This shaft takes a hydraulic motor's torque to the driven hub: 1,880 Nm either way at up to 250 rpm, with 20 kN of radial load at z = -54 (z in mm from the mounting face, plus to the rear). The hub has a 40 mm bore, a 12 x 8 x 63 key centred at -54 and 5 deep in the shaft, and an M12 screw at the tip, -92; seal lips run on 45 mm diameter at -9 and 0.5; bearing rings of 60 mm bore sit at 11 to 34 and 55 to 78, then an M60 x 2 nut to 89 and a rubber ring for 55 mm diameter. From the rear, a rocking link enters with a 36 mm long head centred at 48 (16 involute teeth, module 2.5, 25 degrees, 44.5 across), a fixed plate stands at 96.5, and oil from the link must reach the front bearing; 3,000 are needed a year.

The keyed end decides the strength. Beside the 5 mm keyway a 35 mm circle of metal remains, which bears 16 x 1,880,000 / (π x 35³) = 223 MPa in shear. At the keyway's rear end, z = -22.5, the 20 kN also bends it with 20,000 x 31.5 = 630,000 Nmm, which is 32 x 630,000 / (π x 35³) = 150 MPa. Together they make √(150² + 3 x 223²) = 414 MPa, under the roughly 600 MPa at which a 20MnCr5 core of this thickness yields. That covers a single load only: the bending reverses every turn, the torque whenever the motor does, and the keyway's corners raise both. Fatigue is still open, and an endurance run under both loads must settle it before the series. I choose 20MnCr5, carburised for the keyway, seal track and spline, with soft threads.

A 70 mm collar locates the front bearing, while the end is only 40 mm. At 3,000 a year a forging saves turning that away. Fillets of R3 and R2.5 ease the steps on either side of the seal track, and a cone from 41.5 mm leads the seals on. The corner between the front bearing's journal and the collar has R1, because the radial load's moment reaches 20 x 65 = 1,300 Nm there and a sharp corner would invite a fatigue crack. R1 clears the bearing's 1.5 mm corner.

The spline is blind, so a 47 mm groove, 4 mm wide, gives its cutter chip room at the floor. From there an 8 mm oil way and a 4 mm cross hole through the collar feed the front bearing. A 57 mm relief lets the M60 thread run out ahead of the nut. The tail ends at 95.2, 1.3 mm short of the fixed plate.

CAD program (build123d, mm):

```python
"""Output shaft."""

import math
from build123d import *

M12 = (12, 1.75)
M60 = (60, 2)
EDGE, LEAD_IN = 0.5, (0.7, 2)  # fillet of the keyway's floor; chamfer of the shaft's tip, across and along
HOUSING_L = 108.5
BEARING_BORE = 60
BEARING_T = 23
SPACER_L = 21
CONE_Z = 11
SPACER_Z = CONE_Z + BEARING_T
NUT_Z = SPACER_Z + SPACER_L + BEARING_T
GEAR_Z = HOUSING_L
WEAR_T = 12
WEAR_Z = GEAR_Z - WEAR_T
SHAFT_D, SHAFT_TIP, TRACK_D, TRACK_Z, END_TAP = 40, -92, 45, -12.3, 24
RAMP_D, RAMP_Z, SHOULDER_R, COLLAR_R = 41.5, -15.5, 3, 2.5  # the seal's lead-in to DIN 3760; fillets ahead of it and of the collar
SEAT_Z = RAMP_Z - math.sqrt(SHOULDER_R**2 - (SHOULDER_R - (RAMP_D - SHAFT_D) / 2)**2)
KEY_W, KEY_H, KEY_L, KEYWAY_H, KEY_Z = 12, 8, 63, 5, -54  # DIN 6885 A
COLLAR_D, COLLAR_Z, TAIL_D, VEE_W = 70, 4, 55, 7
TAIL_Z, SHAFT_END = WEAR_Z - VEE_W, WEAR_Z - 1.3
JOURNAL_D, RELIEF_D, RELIEF_W = BEARING_BORE + 0.02, 57, 4  # 60 m5
JOURNAL_R = 1  # fillet between journal and collar; clears the bearing's 1.5 corner
SOCKET_D, SOCKET_FLOOR, SPLINE_TO = 47, 27.5, 68
OIL_D, OIL_CROSS_D, OIL_Z = 8, 4, (COLLAR_Z + CONE_Z) / 2
TEETH, MODULE, SHIFT, FLANK_ANGLE = 16, 2.5, 0.8, 25
SPLINE_ROOT = MODULE * (TEETH + 2 * SHIFT - 2.5)
SPLINE_BORE = 40
SPLINE_MAJOR = 45.5
ROOT_R = 0.5
UP, DOWN = (Align.CENTER, Align.CENTER, Align.MIN), (Align.CENTER, Align.CENTER, Align.MAX)
CUT = Mode.SUBTRACT


def polar(r, degrees):
    return r * math.cos(math.radians(degrees)), r * math.sin(math.radians(degrees))


def turned(*points, mode=Mode.ADD):
    """Revolves a half section of (radius, z) points; a third number is the radius of a fillet that leads to its point."""
    with BuildSketch(Plane.XZ) as half:
        with BuildLine():
            for a, b in zip(points, points[1:] + points[:1]):
                if b[2:]:
                    RadiusArc(a[:2], b[:2], b[2])
                else:
                    Line(a[:2], b)
        make_face()
    revolve(half.sketch.faces(), Axis.Z, mode=mode)


def ring(bore, d, z0, z1, mode=Mode.ADD):
    turned((bore / 2, z0), (d / 2, z0), (d / 2, z1), (bore / 2, z1), mode=mode)


def drilled(d, depth, point=140):
    """A blind hole with the drill's point, down from each current location."""
    Cylinder(d / 2, depth, align=DOWN, mode=CUT)
    with Locations((0, 0, -depth)):
        Cone(0, d / 2, d / 2 / math.tan(math.radians(point / 2)), align=DOWN, mode=CUT)


def tapped(thread, depth):
    d, pitch = thread
    Cylinder(d / 2, depth, align=DOWN, mode=CUT)
    drilled(d - pitch, depth + 2 * pitch)


def from_front(places, z=0):
    return [Location((x, y, z), (180, 0, 0)) for x, y in places]


def tooth_space(play=0):
    """The space between two involute teeth of a link, along +x."""
    angle, root, out = math.radians(FLANK_ANGLE), SPLINE_ROOT / 2, SOCKET_D / 2
    width = MODULE * (math.pi / 2 - 2 * SHIFT * math.tan(angle)) + play
    left, right = [], []
    for r in (root, (root + out) / 2, out):
        roll = math.acos(MODULE * TEETH / 2 * math.cos(angle) / r)
        half = math.degrees(width / MODULE / TEETH + math.tan(roll) - roll - math.tan(angle) + angle)
        left.append(polar(r, half))
        right.append(polar(r, -half))
    with BuildSketch() as space:
        with BuildLine():
            ThreePointArc(*right)
            Line(right[2], left[2])
            ThreePointArc(*left[::-1])
            Line(left[0], right[0])
        make_face()
        fillet(space.vertices().group_by(Axis.X)[0], ROOT_R)
    return space.sketch


def spline_section():
    """The shaft's splined hole."""
    tooth = tooth_space()
    with BuildSketch() as section:
        Circle(SPLINE_MAJOR / 2)
        with PolarLocations(0, TEETH):
            add(tooth, mode=CUT)
        Circle(SPLINE_BORE / 2)
        fillet(section.vertices().sort_by_distance((0, 0, 0))[-2 * TEETH:], ROOT_R)
    return section.sketch


SHAFT_FRONT = [(SHAFT_D / 2 - LEAD_IN[0], SHAFT_TIP), (SHAFT_D / 2, SHAFT_TIP + LEAD_IN[1]), (SHAFT_D / 2, SEAT_Z), (RAMP_D / 2, RAMP_Z, SHOULDER_R),
               (TRACK_D / 2, TRACK_Z), (TRACK_D / 2, COLLAR_Z - COLLAR_R), (TRACK_D / 2 + COLLAR_R, COLLAR_Z, COLLAR_R), (COLLAR_D / 2, COLLAR_Z)]
SHAFT_REAR = [(COLLAR_D / 2, CONE_Z), (JOURNAL_D / 2 + JOURNAL_R, CONE_Z), (JOURNAL_D / 2, CONE_Z + JOURNAL_R, JOURNAL_R),
              (JOURNAL_D / 2, NUT_Z - RELIEF_W), (M60[0] / 2, NUT_Z),
              (M60[0] / 2, TAIL_Z - 1.5), (M60[0] / 2 - 1.5, TAIL_Z), (TAIL_D / 2, TAIL_Z), (TAIL_D / 2, SHAFT_END - 0.5), (TAIL_D / 2 - 0.5, SHAFT_END)]


def keyway():
    with BuildSketch(Plane.YZ.offset(SHAFT_D / 2 - KEYWAY_H)) as floor:
        with Locations((0, KEY_Z)):
            SlotOverall(KEY_L, KEY_W, rotation=90)
    return floor.sketch


with BuildPart() as shaft:
    turned((0, SHAFT_TIP), *SHAFT_FRONT, *SHAFT_REAR, (0, SHAFT_END))
    ring(RELIEF_D, COLLAR_D, NUT_Z - RELIEF_W, NUT_Z, CUT)  # run-out of the M60 x 2 thread
    extrude(Pos(0, 0, SOCKET_FLOOR) * spline_section(), SPLINE_TO - SOCKET_FLOOR, mode=CUT)
    ring(0, SOCKET_D, SOCKET_FLOOR, SOCKET_FLOOR + RELIEF_W, CUT)  # chip room behind the spline
    ring(0, SOCKET_D, SPLINE_TO, SHAFT_END, CUT)
    with Locations((0, 0, SOCKET_FLOOR)):  # oil way from the spline to the front bearing
        drilled(OIL_D, SOCKET_FLOOR - COLLAR_Z)
    with Locations(Location((0, 0, OIL_Z), (0, 90, 0))):
        Cylinder(OIL_CROSS_D / 2, COLLAR_D, align=UP, mode=CUT)
    with BuildPart(mode=CUT) as cutter:
        extrude(keyway(), KEY_H)
        fillet(cutter.faces().sort_by(Axis.X)[0].edges(), EDGE)
    with Locations(from_front([(0, 0)], SHAFT_TIP)):
        tapped(M12, END_TAP)

result = shaft.part
```
